The swivelling drive of a toy needs a body that holds the wheel axle and turns without end under the deck. x runs along the axle; heights are from the axle's centre, the swivel's axis at x = 0.

- Above: an ABS kingpin, 6.4 mm across, hangs 6.8 mm down from a thrust face at 15.35, in a recess 9.9 mm wide whose rim is at 10.05. A 3 mm shaft comes through it.
- Inside: a pinion, 6.1 mm across, top at 7.05; a 12.1 mm gear at x = 2.2 to 4.4, its 5.6 mm hub bearing on the wall near 8.6; a 7 mm washer at -6.0, pushed outwards by a 3 N spring.
- The 3 mm axle comes complete with wheels and spring and goes in from below. Wheel hubs start at x = ±10.6.
- Below: a cover at -4.85, with 2 mm screws at (-2, ±5.3) in 6.5 mm cups that rise to -2.95. A sump in it clears the gear, and two tongues rise to -1.6 under the axle, one at each side wall, to keep it in.
- Loads: 16 N down; 20 N sideways near the floor.
- 50,000 a year.

It turns on ABS above and on steel at the axle, so I mould it in acetal, which slides on both.

The body is a box 20 mm square, open below, 0.6 mm short of each wheel hub. Walls are 1.3 mm and the roof 1.7. A 9.1 mm neck rises to the thrust face, and its end carries the 16 N on about 19 mm², under 1 MPa. Its socket is 6.6 mm wide, tapered like the kingpin, and 0.2 mm deeper, so the neck's end takes the load and not the pin's tip. A 3.2 mm hole lets the shaft through.

The axle drops into 3.2 mm saddles open at the bottom. One side must hold the spring's washer, so two ribs stand there, either side of the axle. Their lower ends are ramps that squeeze the spring as the axle goes in, which saves a tool. Two bosses, tied to the walls, take the cover's screws. All features inside the box face down, so one core forms them.

The part in FreeCAD (millimetres):

```python
"""Turret box."""

import FreeCAD as App
import Part
from FreeCAD import Vector
from math import radians, sqrt, tan

WALL = 1.2
DRAFT = 0.6
SLOPE = tan(radians(DRAFT))
LEAD_IN = 0.3
JOURNAL_D = 3.0  # the middle of the drive shaft and of the axle
PLAY = 0.2
JOURNAL_BORE = JOURNAL_D + PLAY
PILOT = 1.6
BOSS_D = 4.0
DECK_Z = 23.5  # top face
MODULE = 0.5
MOTOR_PINION = (8, 0.35, 2.55, 1.58)
SPUR = (28, -0.35, 7.3, 6.25)
CROWN_ROOT = 3.2
FLANGE_T = 1.6
MOTOR_Y = 5.4
MOTOR_Z = 14.5
COUNTER_Z = MOTOR_Z - sqrt((MODULE * (SPUR[0] + MOTOR_PINION[0]) / 2) ** 2 - MOTOR_Y**2)  # a gear shaft's height; like MOTOR_Z and THRUST_Z, from the deck's top face
CROWN_SEAT = COUNTER_Z - CROWN_ROOT - WALL
SEAT_H = 0.2
THRUST_Z = CROWN_SEAT - SEAT_H - FLANGE_T  # the neck's end carries the toy here
KINGPIN_D, KINGPIN_L, NECK_D = 6.4, 6.8, 9.1
WHEEL_D = 18.5
AXLE_Z = WHEEL_D / 2
GROUND_GAP = 3.2
BOX_W = 20
BOX_WALL, BOX_ROOF, RIM_LEAD_IN = 1.3, 1.7, 0.5
BOX_BOTTOM, BOX_CEILING = GROUND_GAP + WALL - AXLE_Z, 7.35
BOX_TOP, BOX_INNER = BOX_CEILING + BOX_ROOF, BOX_W / 2 - BOX_WALL
DISH_SCREWS = [(-2, -5.3), (-2, 5.3)]
CUP_DEPTH = 1.9
COLLAR_T = 1.0
COLLAR_X = CROWN_ROOT - 0.4
DRAG_L = 7.3
WASHER = (3.2, 7, 0.5)  # ISO 7089 M3
WASHER_X = COLLAR_X - COLLAR_T - DRAG_L - WASHER[2]
DRAG_RIB, DRAG_RAMP_TOP = (1.9, 3.0), -2  # along y; ramps on the two ribs squeeze the spring as the axle goes in


def outline(points):
    """A face in the XZ plane."""
    corners = [Vector(x, 0, z) for x, z in points]
    return Part.Face(Part.makePolygon(corners + corners[:1]))


def turned(profile):
    return outline(profile).revolve(Vector(0, 0, 0), Vector(0, 0, 1), 360)


def rounded_square(half, r, z):
    c = half - r
    up = Vector(0, 0, 1)
    return Part.Wire([
        Part.makeLine(Vector(half, -c, z), Vector(half, c, z)),
        Part.makeCircle(r, Vector(c, c, z), up, 0, 90),
        Part.makeLine(Vector(c, half, z), Vector(-c, half, z)),
        Part.makeCircle(r, Vector(-c, c, z), up, 90, 180),
        Part.makeLine(Vector(-half, c, z), Vector(-half, -c, z)),
        Part.makeCircle(r, Vector(-c, -c, z), up, 180, 270),
        Part.makeLine(Vector(-c, -half, z), Vector(c, -half, z)),
        Part.makeCircle(r, Vector(c, -c, z), up, 270, 360),
    ])


def drafted_block(half, r, z0, z1):
    """A rounded square block that narrows upwards."""
    lean = (z1 - z0) * SLOPE
    return Part.makeLoft([rounded_square(half, r, z0), rounded_square(half - lean, r - lean, z1)], True, True)


def panel(x0, x1, y0, y1, z):
    """A rib that widens from z up to the ceiling."""
    wires = []
    for height, g in ((z, 0), (BOX_CEILING, (BOX_CEILING - z) * SLOPE)):
        corners = [(x0 - g, y0 - g), (x1 + g, y0 - g), (x1 + g, y1 + g), (x0 - g, y1 + g), (x0 - g, y0 - g)]
        wires.append(Part.makePolygon([Vector(x, y, height) for x, y in corners]))
    return Part.makeLoft(wires, True, True)


def cored_hole(d, depth):
    """A drafted hole that sinks from z = 0, with a lead-in; d holds at half its depth."""
    r, lean = d / 2, depth / 2 * SLOPE
    return turned([(0, 0), (r + lean + LEAD_IN, 0), (r + lean, -LEAD_IN), (r - lean, -depth), (0, -depth)])


def axle_saddle(side):
    r = JOURNAL_BORE / 2
    mouth = r - 3 * SLOPE * BOX_BOTTOM
    x = side * (BOX_INNER - 1)
    sides = Part.makePolygon([Vector(x, -r, 0), Vector(x, -mouth, BOX_BOTTOM), Vector(x, mouth, BOX_BOTTOM), Vector(x, r, 0)])
    arc = Part.Arc(Vector(x, r, 0), Vector(x, 0, r), Vector(x, -r, 0)).toShape()
    return Part.Face(Part.Wire(sides.Edges + [arc])).extrude(Vector(side * 3, 0, 0))


def drag_ribs():
    # They take the drag spring's washer, one on each side of the axle
    foot, touch = BOX_BOTTOM + RIM_LEAD_IN, sqrt((WASHER[1] / 2) ** 2 - DRAG_RIB[0] ** 2)
    face = [(WASHER_X + (z - touch) * SLOPE, z) for z in (DRAG_RAMP_TOP, BOX_CEILING)]
    profile = outline([(-BOX_INNER - 0.3, foot), (-BOX_INNER, foot), *face, (-BOX_INNER - 0.3, BOX_CEILING)])
    profile.translate(Vector(0, -BOX_INNER, 0))
    envelope = profile.extrude(Vector(0, 2 * BOX_INNER, 0))
    return [panel(-BOX_W / 2, 0, *sorted(side * y for y in DRAG_RIB), foot).common(envelope) for side in (-1, 1)]


neck, socket, bore = NECK_D / 2, (KINGPIN_D + PLAY) / 2, JOURNAL_BORE / 2
top = DECK_Z + THRUST_Z - AXLE_Z
floor, root, boss_end = top - KINGPIN_L - PLAY, neck + (top - BOX_TOP) * SLOPE, BOX_BOTTOM + CUP_DEPTH

box = drafted_block(BOX_W / 2, 0.8, BOX_BOTTOM, BOX_TOP)
box = box.makeFillet(0.5, [e for e in box.Edges if e.CenterOfMass.z > BOX_TOP - 0.01])
box = box.cut(drafted_block(BOX_INNER, 0.6, BOX_BOTTOM, BOX_CEILING))
rim = [e for e in box.Edges
       if e.CenterOfMass.z < BOX_BOTTOM + 0.01
       and max(abs(e.CenterOfMass.x), abs(e.CenterOfMass.y)) < BOX_INNER + 0.01]
box = box.makeChamfer(RIM_LEAD_IN, rim)

# Neck with the socket for the kingpin; its floor is bored for the drive shaft
box = box.fuse(turned([(0, BOX_TOP), (root + 0.4, BOX_TOP), (root, BOX_TOP + 0.4), (neck, top - 0.2), (neck - 0.2, top), (0, top)]))
box = box.cut(turned([(0, BOX_CEILING), (bore, BOX_CEILING), (bore, floor - LEAD_IN), (bore + LEAD_IN, floor), (socket - KINGPIN_L * SLOPE, floor),
                      (socket, top - LEAD_IN), (socket + LEAD_IN, top), (0, top)]))

# Screw bosses tied to the walls, and saddles for the axle
boss_r, boss_h = (BOSS_D - 0.2) / 2, BOX_CEILING - boss_end
for x, y in DISH_SCREWS:
    box = box.fuse(Part.makeCone(boss_r, boss_r + boss_h * SLOPE, boss_h, Vector(x, y, boss_end)))
    box = box.fuse(panel(x - 0.45, x + 0.45, *sorted((1.2 * y, 1.7 * y)), boss_end + 0.5))
for x, y in DISH_SCREWS:
    hole = cored_hole(PILOT, boss_h)
    hole.Placement = App.Placement(Vector(x, y, boss_end), App.Rotation(Vector(1, 0, 0), 180))
    box = box.cut(hole)
for side in (-1, 1):
    box = box.cut(axle_saddle(side))
for rib in drag_ribs():
    box = box.fuse(rib)

result = box.removeSplitter()
Part.show(result)
```
